We want a short vertical shaft that takes a belt's side pull, so that the motor above it does not. Heights run from the underside of the lower bearing.

- Bearings: two 626 (bore 6 mm, width 6 mm), undersides at 0 and 17 mm.
- Pulley: bore 6 mm, hub from -24 to -4 mm, with a loose 4 mm spacer between it and the lower bearing. Two M3 set screws at 90° press at -7.5 mm. It must not drop off if they loosen.
- Coupling: bore 6 mm, from 26 mm upward, with two set screws at 90° at 29 mm. The motor's shaft ends inside it, at 37 mm, and must not be touched.
- The floor below is at -48 mm.

It turns at 3,000 rpm with 0.2 N m at peak. The belt then pulls 23 N at -17.5 mm. The air is clean and dry.

Bending is mild. The belt acts 20.5 mm below the lower bearing's middle, so 23 × 20.5 = 472 N mm. Even on the thinnest neck near there, 5.6 mm, that is under 28 MPa; the belt's pretension may double it, which is still little. Stainless 303 turns well and needs no plating.

An 11 mm long collar, 8.5 mm in diameter, sets the inner rings apart. The seats beside it are ground to 6.005 mm for a light press, with a relief at each shoulder for the wheel. The rest is 5.98 mm, so that the pulley and coupling slide on.

Each hub gets two flats, 0.5 mm deep, at 90°. The pulley's flats are closed at both ends, so a slightly loose screw still holds it. A groove under the pulley takes a circlip as a second catch.

The shaft is 61.5 mm long and ends at 35 mm, 2 mm short of the motor's.

CAD program (build123d, mm):

```python
"""Jack shaft. Takes the belt's pull off the motor. A ground seat for a 626 bearing lies on each side of its collar.

The solid stands on z = 0, its foot, 26.5 mm below the lower bearing's underside. Names that end in _z or _zs count from a lower level, where that underside is at 60."""

from build123d import *

SIDES = (-1, 1)
ON = (Align.CENTER, Align.CENTER, Align.MIN)
edge_break = 0.5
small_break = 0.3
close_fit = 0.02
bearing_fit = 0.005
drive_d = 6
flat_depth = 0.5
set_turns, flat_l = (0, -90), 5  # every hub has two set screws on two flats; the pulley's flats are closed at both ends
screw_thread_z = 56
jack_bearing = (6, 19, 6, 10.2)
clip_groove_w = 0.75
pulley_h = 20
pulley_set = 16.5
pulley_z = screw_thread_z - pulley_h  # the top of its hub is at screw_thread_z, under the loose spacer
pulley_flat_zs = [pulley_z + pulley_set + s * flat_l / 2 for s in SIDES]
pulley_groove, pulley_clip_gap, pulley_clip_land = 5, 0.25, 1.5  # a circlip under the pulley keeps it on the shaft
pulley_clip_z = pulley_z - pulley_clip_gap - clip_groove_w
shaft_foot_z = pulley_clip_z - pulley_clip_land
shaft_block_z = 57
shaft_block_lip = 3
well_z = 83
jack_zs = (shaft_block_z + shaft_block_lip, well_z - jack_bearing[2])
jack_l = 61.5
jack_collar_d = 8.5
coupling_z = 86
jack_collar = (jack_zs[0] + jack_bearing[2] - shaft_foot_z, jack_zs[1] - shaft_foot_z)
jack_flats = ([z - shaft_foot_z for z in pulley_flat_zs], [coupling_z - shaft_foot_z, jack_l])
jack_seat_l, jack_relief_d, jack_relief_l = 7, 5.6, 1.1


def block(x0, x1, y0, y1, z0, z1, mode=Mode.ADD):
    with Locations((x0, y0, z0)):
        Box(x1 - x0, y1 - y0, z1 - z0, align=Align.MIN, mode=mode)


def rod(diameter, z0, z1, mode=Mode.ADD):
    with Locations((0, 0, z0)):
        Cylinder(diameter / 2, z1 - z0, align=ON, mode=mode)


def drive_flats(z0, z1):
    """The flats for a hub's set screws on a 6 mm shaft end."""
    with Locations([Rot(Z=turn) for turn in set_turns]):
        block(-drive_d / 2, drive_d / 2, drive_d / 2 - flat_depth, drive_d / 2, z0, z1, Mode.SUBTRACT)


def rim(builder, end, axis=Axis.Z):
    """The outer edges of the first (0) or last (-1) face along an axis."""
    return builder.faces().filter_by(axis).sort_by(axis)[end].outer_wire().edges()


low, high = jack_collar
with BuildPart() as part:
    rod(drive_d - close_fit, 0, pulley_clip_land)
    chamfer(rim(part, 0), small_break)
    rod(pulley_groove, pulley_clip_land, pulley_clip_land + clip_groove_w)  # DIN 6799
    rod(drive_d - close_fit, pulley_clip_land + clip_groove_w, low - jack_seat_l)
    rod(drive_d + bearing_fit, low - jack_seat_l, low - jack_relief_l)
    rod(jack_relief_d, low - jack_relief_l, high + jack_relief_l)
    rod(jack_collar_d, low, high)
    rod(drive_d + bearing_fit, high + jack_relief_l, high + jack_seat_l)
    rod(drive_d - close_fit, high + jack_seat_l, jack_l)
    chamfer(rim(part, -1), edge_break)
    for ends in jack_flats:
        drive_flats(*ends)

result = part.part
```
